Two sealed batteries stand on the floor plate of a mobile robot, and need something that stops them sliding. Each is 98 mm long, 151 mm wide, 95 mm high and weighs 3.5 kg, with 3 mm chamfers on its upright edges. They touch along their 151 mm sides, so the pair is 196 x 151 mm.

Take the pair's centre on the floor as datum. M6 studs rise from the floor on the lengthwise centreline, 115 mm each way. A separate clamp on the same studs holds the batteries down. Allow for a sideways jolt of 1 g, about 70 N. The body's walls are 196 mm apart across the pair. Dry indoor use; one a year.

The clamp above does the holding down, so this piece only has to fence in the batteries' feet. A flat ring does that: 4 mm 6061-T6, laser-cut in one pass, 250 x 173 mm outside.

Its window is 196.6 x 151.6 mm, which leaves 0.3 mm a side for dropping the batteries in. The window's 2 mm corners clear their 3 mm chamfers.

The long rails are 10.7 mm wide. The end rails are 26.7 mm wide, because the studs pass through them in 6.6 mm holes. Between window and hole 13.4 mm of metal remains, so a nut 10 mm across flats bears fully and pins the ring to the floor. The 70 N jolt is small for such a section.

The model, in build123d:

```python
"""Battery frame. The centre of the battery pair lies at x = 147, y = 0, and the floor's top at z = 0."""

from build123d import *

CLEAR = {2: 2.4, 2.5: 2.9, 3: 3.4, 4: 4.5, 5: 5.5, 6: 6.6, 8: 9}  # screw clearance holes, ISO 273
BATTERY, BATTERY_X, CLAMP_X = (98, 151, 95), (98, 196), (32, 262)
BOTTOM = (Align.CENTER, Align.CENTER, Align.MIN)
Z = Vector(0, 0, 1)


def rounded(width, height, radius, at=(0, 0), angle=0):
    with BuildSketch() as sketch:
        with Locations(at):
            RectangleRounded(width, height, radius, rotation=angle)
    return sketch.sketch


def facing(point, way):
    """A place whose z axis points that way."""
    return Plane(Vector(point), z_dir=Vector(way)).location


def rods(d, length, points, way=Z, mode=Mode.ADD):
    """Round bosses that start at points and run that way."""
    with Locations(*[facing(p, way) for p in points]):
        Cylinder(d / 2, length, align=BOTTOM, mode=mode)


def holes(d, points, way=-Z, depth=None):
    """Holes that enter at points and run that way; without depth, right through the piece."""
    if depth:
        rods(d, depth, points, way, Mode.SUBTRACT)
    else:
        rods(d, 4000, [Vector(p) - way * 2000 for p in points], way, Mode.SUBTRACT)


with BuildPart() as piece:
    extrude(rounded(CLAMP_X[1] - CLAMP_X[0] + 20, BATTERY[1] + 22, 6, (sum(CLAMP_X) / 2, 0)), 4)
    extrude(rounded(BATTERY_X[1] - BATTERY_X[0] + BATTERY[0] + 0.6, BATTERY[1] + 0.6, 2, (sum(BATTERY_X) / 2, 0)), 4, mode=Mode.SUBTRACT)
    holes(CLEAR[6], [(x, 0) for x in CLAMP_X])

result = piece.part
```
